Three vertical linear drives need a common back plate; 200 a year. Take x from the middle drive and z from the bench.

The drives stand at x -40, 0 and 40. Each has a 12 mm rail from z 64.5 to 261.5, tapped M4 at 25 mm pitch, which must be held parallel. Each rail passes 6.6 N m of tipping moment, 11.9 at stall. End bumpers with M5 screws sit at z 59.5 and 266.5.

The plate stands on a base at z 23.25, with M4 screws at x -72, 0 and 106, between walls at x -83.2 and 132 with screws at z 50, 150 and 250. A motor plate lies on top at z 286, with M4 screws at x ±20 and ±60. A bearing bar in front has M4 threads at x ±20, z 34. Bar and motor plate must return to the same place after repair.

A 1.5 mm flag, 17.8 mm right of each drive, reaches through to a sensor behind, held by two M3 screws 19 mm apart at z 60, and travels from z 67 to 243. Cooling air must pass from front to back.

Rails need a flat, accurately drilled face, so I mill the plate from 6061-T6, 8 mm thick, and anodise it.

The worst section runs through the rail holes. After three flag slots, the air window and three holes, 139 mm of the 215 mm width remains. With all drives stalled, 35.7 N m gives about 24 MPa. Eight millimetres also takes M4 threads in the edges, so base, walls and motor plate screw straight on without brackets.

Each rail is pushed against two 3 mm pins 150 mm apart, which makes the rails parallel without a gauge. Two 4 mm dowels locate the bearing bar and two more, in the top edge, the motor plate, so both go back in line after repair.

The flag slots are 9 mm wide, from z 65 to 254, and leave at least 1.4 mm round the flag, at the bottom of its travel. The 36 x 197 mm air window lies to the right, clear of the rails.

The part in FreeCAD (millimetres):

```python
"""Drive plate. Here the middle drive stands at x = -86; z is from the bench, and the front face lies on y = 0."""

import FreeCAD as App
import Part
from FreeCAD import Vector

RIGHT, LEFT, BACK, FRONT, UP, DOWN = (
    Vector(1, 0, 0), Vector(-1, 0, 0), Vector(0, 1, 0), Vector(0, -1, 0), Vector(0, 0, 1), Vector(0, 0, -1))
PITCH = {2.5: 0.45, 3: 0.5, 4: 0.7, 5: 0.8}  # ISO metric coarse threads
CLEAR = {3: 3.4, 4: 4.5, 5: 5.5}  # ISO 273 clearance holes
TIGHT = 0.02
LEAD_IN = 0.4
SLIP = 0.02
DOWEL_D = 4
SMALL_DOWEL_D = 3
BOTTOM = 14
LID_BAY = 220
RIB_T = 10
SCREEN_BAY = 118
INSIDE = (LID_BAY + RIB_T + SCREEN_BAY) / 2
RIB_X0 = LID_BAY - INSIDE
SKIN_T = 1.9
SKIN_IN = 1
UNDER = BOTTOM + SKIN_IN
BASE_T = 6.35
BASE_Z0 = UNDER + SKIN_T
BASE_Z1 = BASE_Z0 + BASE_T
CHEEK_T = 4.76
WALL_X = CHEEK_T - INSIDE
WINDOW_R = 10
CENTRE_X = -86
PUSHER_PITCH = 40
STROKE = 150
PUSHER_XS = [CENTRE_X + k * PUSHER_PITCH for k in (-1, 0, 1)]
PLATE_Y0, PLATE_T, PLATE_Z1 = 220, 8, 286
PLATE_Y = PLATE_Y0 + PLATE_T / 2
PLATE_EDGE_ZS, PLATE_FOOT_XS = (50, 150, 250), (-158, CENTRE_X, 20)
RAIL_L = 197
RAIL_W = 12
RAIL_PITCH = 25
RAIL_HOLES = 8
RUNNER_Z = 88
RAIL_Z = RUNNER_Z + STROKE / 2
BUMPER_D = 10
CARRIAGE_W = 34
FLAG_T = 1.52
FLAG_X = (CARRIAGE_W + FLAG_T) / 2
TAIL_SLOT_X, TAIL_SLOT_W, TAIL_SLOT_Z, AIR_X = 19, 9, (65, 254), 6
SENSOR_PITCH = 19
SENSOR_Z = 60
BAR_XS = [CENTRE_X - PUSHER_PITCH / 2, CENTRE_X + PUSHER_PITCH / 2]
BAR_SCREW_Z = 34
BAR_DOWEL_X, HEAD_DOWEL_IN, RAIL_PIN_PITCH = 52, 10, 150
HEAD_XS = [CENTRE_X + k * PUSHER_PITCH for k in (-1.5, -0.5, 0.5, 1.5)]


def upright_slot(x, z0, z1, width):
    """A round-ended slot through the plate, from z0 to z1 overall."""
    r = width / 2
    low, high = z0 + r, z1 - r
    a, b = Vector(x - r, 0, low), Vector(x + r, 0, low)
    c, d = Vector(x + r, 0, high), Vector(x - r, 0, high)
    wire = Part.Wire([
        Part.Arc(a, Vector(x, 0, z0), b).toShape(),
        Part.LineSegment(b, c).toShape(),
        Part.Arc(c, Vector(x, 0, z1), d).toShape(),
        Part.LineSegment(d, a).toShape(),
    ])
    return Part.Face(wire).extrude(BACK * PLATE_T)


def at_y(y, spots):
    return [Vector(x, y, z) for x, z in spots]


def drilled(shape, points, out, d, depth):
    return shape.cut([Part.makeCylinder(d / 2, depth, p, out * -1) for p in points])


def tapped(shape, points, out, d, depth):
    """A blind thread with its core hole running on."""
    shape = drilled(shape, points, out, d, depth)
    return drilled(shape, points, out, d - PITCH[d], depth + 2 * PITCH[d])


def seated(shape, points, out, d, depth):
    """A bore that fits, with its lead-in."""
    shape = drilled(shape, points, out, d, depth)
    return shape.cut([Part.makeCone(d / 2 + LEAD_IN, d / 2, LEAD_IN, p, out * -1) for p in points])


def doweled(shape, points, out, d, depth, tight=True):
    """A reamed hole that a dowel is pressed into, or that slides over one."""
    return seated(shape, points, out, d - TIGHT if tight else d + SLIP, depth)


BAR_BACK_SPOTS = [(x, BAR_SCREW_Z) for x in BAR_XS]
BAR_DOWEL_SPOTS = [(CENTRE_X + s * BAR_DOWEL_X, BAR_SCREW_Z) for s in (-1, 1)]
RAIL_ZS = [RAIL_Z + (k - (RAIL_HOLES - 1) / 2) * RAIL_PITCH for k in range(RAIL_HOLES)]
RAIL_SPOTS = [(x, z) for x in PUSHER_XS for z in RAIL_ZS]
RAIL_PIN_SPOTS = [(x - (RAIL_W + SMALL_DOWEL_D) / 2, RAIL_Z + s * RAIL_PIN_PITCH / 2) for x in PUSHER_XS for s in (-1, 1)]
BUMPER_SPOTS = [(x, RAIL_Z + s * (RAIL_L + BUMPER_D) / 2) for x in PUSHER_XS for s in (-1, 1)]
SENSOR_SPOTS = [(x + FLAG_X + s * SENSOR_PITCH / 2, SENSOR_Z) for x in PUSHER_XS for s in (-1, 1)]
HEAD_DOWEL_SPOTS = [(x, PLATE_Y) for x in PUSHER_XS[::2]]

plate = Part.makeBox(RIB_X0 - WALL_X, PLATE_T, PLATE_Z1 - BASE_Z1, Vector(WALL_X, 0, BASE_Z1))
slots = [upright_slot(x + TAIL_SLOT_X, TAIL_SLOT_Z[0], TAIL_SLOT_Z[1], TAIL_SLOT_W) for x in PUSHER_XS]
window = Part.makeBox(36, PLATE_T, RAIL_L, Vector(AIR_X - 36 / 2, 0, RAIL_Z - RAIL_L / 2))  # for air
corners = [e for e in window.Edges if abs(e.CenterOfMass.y - PLATE_T / 2) < 1e-6]
window = window.makeFillet(WINDOW_R, corners)
plate = plate.cut(slots + [window])
plate = drilled(plate, at_y(0, RAIL_SPOTS + BAR_BACK_SPOTS), FRONT, CLEAR[4], PLATE_T)
plate = drilled(plate, at_y(0, BUMPER_SPOTS), FRONT, 5, PLATE_T)
plate = drilled(plate, at_y(0, SENSOR_SPOTS), FRONT, 3, PLATE_T)
plate = doweled(plate, at_y(0, RAIL_PIN_SPOTS), FRONT, SMALL_DOWEL_D, PLATE_T)  # each rail is pushed against two pins
plate = doweled(plate, at_y(0, BAR_DOWEL_SPOTS), FRONT, DOWEL_D, PLATE_T)
plate = drilled(plate, [Vector(x, PLATE_T / 2, PLATE_Z1) for x, _ in HEAD_DOWEL_SPOTS], UP, DOWEL_D - TIGHT, HEAD_DOWEL_IN + 1)
plate = tapped(plate, [Vector(x, PLATE_T / 2, BASE_Z1) for x in PLATE_FOOT_XS], DOWN, 4, 12)
plate = tapped(plate, [Vector(x, PLATE_T / 2, PLATE_Z1) for x in HEAD_XS], UP, 4, 12)
plate = tapped(plate, [Vector(WALL_X, PLATE_T / 2, z) for z in PLATE_EDGE_ZS], LEFT, 4, 9)
plate = tapped(plate, [Vector(RIB_X0, PLATE_T / 2, z) for z in PLATE_EDGE_ZS], RIGHT, 4, 12)

result = plate.removeSplitter()
Part.show(result)
```
